This strip closes the bass edge of a mandolin's top, from the middle of the tail to the neck, and protects the soft end grain from knocks. Measure from the rim's outer face and the top's upper face. The top is 2.8 mm thick and stops 1.6 mm inside the rim. The rim's upper edge lies 2.8 mm down. Around the tail a 1.2 mm cap covers the rim's outside, and the brass string anchor lies flat against cap and strip for 24 mm from the middle, pressed inward by half of 480 N.

In plan the rim runs 7 mm straight, then bends at 110 mm radius for 14 degrees, 85 for 68, 195 for 24 and 280 for 19, with 4 mm straights between, then straight to the neck. The top folds down 7 degrees toward the tail, 110 mm from it, round a 90 mm radius at its underside. The neck meets the body 192 mm from the fold. We make 300 a year, plus as many mirrored.

The edge must resist knocks and carry the anchor's push. Half of 480 N on 24 x 2.8 mm is 3.6 MPa. Rosewood bears that across its grain, and so would the top's bare end grain, which crushes only at about 35 MPa. But soft spruce dents at a knock, so the strip is rosewood.

Its section is 2.8 mm square. It fills the step from the top's edge to the rim's outer face, and goes 1.2 mm further to finish flush with the cap, so the anchor finds one continuous seat. I keep that section all the way to the neck. Beyond the cap it therefore stands 1.2 mm proud of the rim, a visible ledge that I accept for the sake of a uniform strip.

The 7 degree fold is cut into the flat strip's outline. Hot bending then works in one direction only, with 1.4/85 = 1.65% strain at the tightest place. The lower edge is planed after bending for a close glue line.

The part in OpenSCAD (millimetres):

```openscad
// Bass binding.
//
// x = 0 is the middle of the tail and y = 0 the top's fold, with the neck toward +y.
// The top's upper face lies level at z = 29 from the tail to the fold, and falls
// 7 degrees from there to the neck. z = 0 is the bowl's axis.

$fn = 720;

CANT = 7;     // the crease's angle
TOP_T = 2.8;  // the top's thickness; it is flat across
CREASE_R = 90;  // 32 thicknesses, which hot spruce bears; the shop cannot score a board before it bends it
HEEL_Y = 192;  // where the neck meets the body
TAIL = 110;  // cant to tail
TAIL_FLAT = 7;  // the straight before the bends
LAND = 4;  // the straights between the bends
BENDS = [[110, 14], [85, 68], [195, 24], [280, 19]];  // radius and angle, from tail to neck
RISE = 29;  // from the axis up to the cant
WALL = 1.6;
CAP_T = 1.2;
HEEL = HEEL_Y * cos(CANT);  // along the bowl's axis
FAR = 400;  // reach of the trimming solids, past every piece

side = -1;
stock = 0;

// The bowl's profile from the middle of the tail to the heel, so far outside the staves.
// Each station is x, y and heading: both ends of the first straight, then the
// points along each bend and the end of the straight after it.
function rim(out = 0) = concat(
    [[0, -TAIL - out, 0], [TAIL_FLAT, -TAIL - out, 0]],
    bends(out, TAIL_FLAT, -TAIL - out, 0)
);

// The stations from bend i to the heel, starting at x, y and heading.
function bends(out, x, y, heading, i = 0) =
    let (
        last = i == len(BENDS) - 1,
        r = BENDS[i][0] + out,
        turn = BENDS[i][1],
        cx = x - r * sin(heading),
        cy = y + r * cos(heading),
        steps = ceil(turn * $fn / 360),
        arc = [for (k = [1:steps])
            let (a = heading + turn * k / steps)
            [cx + r * sin(a), cy - r * cos(a), a]],
        end = arc[steps - 1],
        a = end[2],
        run = last ? (HEEL - end[1]) / sin(a) : LAND,
        land = [end[0] + run * cos(a), end[1] + run * sin(a), a]
    )
    concat(arc, [land], last ? [] : bends(out, land[0], land[1], a, i + 1));

// A tall strip bent to the profile, with square ends.
module band(out, thickness) {
    stations = rim(out);
    outer = [for (p = stations) [p[0], p[1]]];
    inner = [for (i = [len(stations) - 1:-1:0])
        let (p = stations[i])
        [p[0] - thickness * sin(p[2]), p[1] + thickness * cos(p[2])]];
    linear_extrude(4 * RISE, center = true)
        polygon(concat(outer, inner));
}

// All that lies deeper than this under the top's face, in the bowl's frame.
module under(depth) {
    // the crease's corner, seen from the side
    x = depth * tan(CANT / 2);
    y = -depth;
    r = CREASE_R + TOP_T - depth;
    run = r * tan(CANT / 2);
    steps = ceil(CANT * $fn / 360);
    crease = [for (k = [0:steps])
        let (a = 90 + CANT * (1 - k / steps))
        [x + run + r * cos(a), y - r + r * sin(a)]];
    translate([0, 0, RISE])
        rotate([90, 0, 90])
            linear_extrude(2 * FAR, center = true)
                rotate(-CANT)
                    polygon(concat(
                        [[x - FAR * cos(CANT), y - FAR * sin(CANT)]],
                        crease,
                        [[x + FAR, y], [FAR, -FAR], [-FAR, -FAR]]
                    ));
}

module handed(side) {
    if (side > 0) children();
    else mirror([1, 0, 0]) children();
}

module binding() {
    difference() {
        intersection() {
            band(CAP_T, CAP_T + WALL);
            under(0);
        }
        under(TOP_T + stock);
    }
}

handed(side) binding();
```
